Design the upper end stop of a robot's lifting shaft, 500 a year. The shaft is 25 mm across. Its top 14 mm carries an M25 x 1.5 thread, with about a fifth of that thread cut away by ball tracks. The stop's underside must lie 11 mm below the shaft's end, and it lands on a rubber ring of 27 x 46 mm.

On its way down it enters a fixed plastic sleeve of 54 mm bore, so nothing may stick out beyond that. Normally it never touches the ring. If a belt breaks, though, the shaft falls with 20 kg on it, and we estimate up to 50 kN at the stop. It must not creep along the shaft from vibration, and a fitter has to be able to remove it with a hex key.

A plain clamp collar would hold by friction only, and 50 kN would push it off. The shaft's thread carries the blow instead, and clamping only stops the nut from turning.

It is turned from 42CrMo4 and tapped M25 x 1.5. At 11 mm high it ends flush with the shaft. About 10 mm of thread gives a shear area near π x 25 x 10 x 0.75 = 590 mm². Less the fifth lost to the ball tracks, that makes some 106 MPa at 50 kN.

The outside is 47 mm, which covers the whole rubber ring and leaves 3.5 mm to the sleeve. A 1.5 mm slit on one side is drawn together by an M5 screw across it, 17.5 mm from the axis. The screw's head sits in a pocket cut into the rim, so it stays inside the sleeve and a hex key can reach it from the side. The head's corner stands up to 0.9 mm out of the rim, which still leaves 2.6 mm to the sleeve.

The part in FreeCAD (millimetres):

```python
"""Stop nut. Its underside is z = 0, and the shaft's end lies at z = 11. Its bore is tapped, so the thread catches a falling shaft and its load, and the clamp screw only locks it."""

import FreeCAD as App
import Part
from FreeCAD import Vector

QUILL_D = 25
COLLAR_D = 47
COLLAR_H = 11


def turn(profile):
    """Revolves a profile of (radius, z) about Z."""
    points = [Vector(r, 0, z) for r, z in profile]
    face = Part.Face(Part.makePolygon(points + points[:1]))
    return face.revolve(Vector(0, 0, 0), Vector(0, 0, 1), 360)


def brick(xs, ys, zs):
    return Part.makeBox(xs[1] - xs[0], ys[1] - ys[0], zs[1] - zs[0], Vector(xs[0], ys[0], zs[0]))


def ring_profile(bore, r, h):
    mouth = [(bore / 2 + 0.5, h), (bore / 2, h - 0.5)]
    return [(r - 0.3, 0), (r, 0.3), (r, h - 0.3), (r - 0.3, h), *mouth, (bore / 2, 0.5), (bore / 2 + 0.5, 0)]


COLLAR_SCREW_X, COLLAR_SLIT, COLLAR_SEAT = 17.5, 1.5, 6
STOP_NUT_PROFILE = ring_profile(QUILL_D, COLLAR_D / 2, COLLAR_H)
COUNTERBORE_D = 9

# The clamp screw runs along +y: head seat, clearance hole, then thread
along = Vector(0, 1, 0)
start = Vector(COLLAR_SCREW_X, -COLLAR_D / 2 - 0.5, COLLAR_H / 2)
counterbore = Part.makeCylinder(COUNTERBORE_D / 2, COLLAR_D / 2 - COLLAR_SEAT + 0.5, start, along)
COLLAR_HOLE = Part.makeCylinder(5.5 / 2, COLLAR_D / 2 + 0.5, start, along)
COLLAR_TAP = Part.makeCylinder(5 / 2, 19, Vector(COLLAR_SCREW_X, -0.5, COLLAR_H / 2), along)

collar = turn(STOP_NUT_PROFILE)
collar = collar.cut(brick((0, COLLAR_D), (-COLLAR_SLIT / 2, COLLAR_SLIT / 2), (0, COLLAR_H)))
for tool in (COLLAR_HOLE, counterbore, COLLAR_TAP):
    collar = collar.cut(tool)

# The head's seat is open to the outside
collar = collar.cut(brick(
    (COLLAR_SCREW_X, COLLAR_SCREW_X + COLLAR_D),
    (-COLLAR_D / 2, -COLLAR_SEAT),
    (COLLAR_H / 2 - COUNTERBORE_D / 2, COLLAR_H / 2 + COUNTERBORE_D / 2),
))

result = collar.removeSplitter()
Part.show(result)
```
